Wanted: the bearing ring for the undriven side of a robot's leg joint, 18 a year.
- It is held in a printed nylon arm, 3 mm thick, in a 9 mm hole. It goes in from the inside, before the arm is slid over its servo, and must not drop out meanwhile.
- It turns on an anodised aluminium journal of 5.9 mm diameter.
- Between the arm's inner face and the servo's back there is a 2 mm gap. The ring must fill most of it, so that the arm cannot rub on the case, but must never bind.
- Radial load is 68 N at worst; motion is slow.
- No lubricant, since sand dust would stick to it.

Running dry on aluminium calls for a plastic that slides well, and acetal also turns cleanly to size. The ring is a collar with a flange.

The collar is 9.08 mm across for the 9 mm hole. This light press holds it while the joint is open, but only in a true 9 mm hole. As printed, the hole can stray by some 0.2 mm: too wide, it drops the ring; too tight, it pinches the bore onto the journal. So the arm's designer is asked to print the hole at 8.7 mm and have it reamed to 9 mm before the ring goes in; even a hole printed 0.2 mm too wide then leaves the reamer 0.1 mm to cut. It is 3 mm long, the arm's full thickness, with a 0.4 mm chamfer to start it. The 12 mm flange stops against the arm's inner face. It is 1.8 mm thick and so leaves 0.2 mm in the 2 mm gap.

The bore is reamed to 6 mm, 0.1 mm over the journal. Pressing can close it by no more than the 0.08 mm of interference, so the joint still turns. Over the full 4.8 mm length, 68 N makes only 2.4 MPa.

The model, in FreeCAD:

```python
"""Pivot washer. Its collar, from z = 0, is pressed into the fork from inside before the fork goes over its servo."""

import FreeCAD as App
import Part
from FreeCAD import Vector

LEAD_IN = 0.4
WALL = 3
BORE = 9            # the arm's hole, to be printed at 8.7 and reamed to this
WASHER_D = 12
WASHER_T = 1.8
COLLAR_D = BORE + 0.08
WASHER_BORE = 6

collar = Part.makeCylinder(COLLAR_D / 2, WALL)
washer = Part.makeCylinder(WASHER_D / 2, WASHER_T, Vector(0, 0, WALL))
washer = collar.fuse(washer).removeSplitter()
ends = [e for e in washer.Edges
        if abs(e.CenterOfMass.z) < 1e-4 or abs(e.CenterOfMass.z - WALL - WASHER_T) < 1e-4]
washer = washer.makeChamfer(LEAD_IN, ends)
washer = washer.cut(Part.makeCylinder(WASHER_BORE / 2, WALL + WASHER_T + 2, Vector(0, 0, -1)))

result = washer
Part.show(result)
```
